Seal the lid of a motor's terminal box against dust and splashed cleaning water. The box has a groove in its rim, 4.76 mm wide and 2 mm deep, whose middle line is a rectangle of 216 x 132 mm with 28 mm corner radii. A flat lid, 6.35 mm thick, is pulled down on to the metal rim by four M5 screws outside the groove's corners. The lid comes off whenever the wiring is checked, so the seal has to survive that and be cheap to replace. There is no pressure in the box. Each year 360 are fitted.

Since the lid lands on metal, the groove's depth sets the squeeze, and I only choose how much stands proud. A 3 mm strip in a 2 mm groove is squeezed by a third. That follows small errors in the rim, and four screws can still close it.

The material is closed-cell foam: it needs little force and doesn't soak up water. Solid rubber of this section wouldn't fit, because 4 x 3 mm is more than the groove's area and rubber doesn't shrink in volume.

It is 4 mm wide, so it has 0.38 mm of room on each side and drops in without being stretched. The ring follows the groove's line in one piece, 220 x 136 mm outside, with no joint to leak. A steel-rule die cuts it in one stroke, and such a die is cheap enough for this number.

The part in CadQuery (millimetres):

```python
"""Box gasket."""

import cadquery as cq

BOX_L = 224
BOX_W = 140
BOX_WALL = 8
BOX_POCKET_ROUND = 24
GASKET_T = 3
GASKET_W = 4
LID_LOOP = (BOX_L - BOX_WALL, BOX_W - BOX_WALL, BOX_POCKET_ROUND + BOX_WALL / 2)


def loop_strip(loop, width, thickness):
    """A strip of this width along a rectangle with round corners."""
    length, across, radius = loop
    outer = (
        cq.Workplane("XY")
        .rect(length + width, across + width)
        .extrude(thickness)
        .edges("|Z")
        .fillet(radius + width / 2)
    )
    inner = (
        cq.Workplane("XY")
        .rect(length - width, across - width)
        .extrude(thickness)
        .edges("|Z")
        .fillet(radius - width / 2)
    )
    return outer.cut(inner)


result = loop_strip(LID_LOOP, GASKET_W, GASKET_T)
```
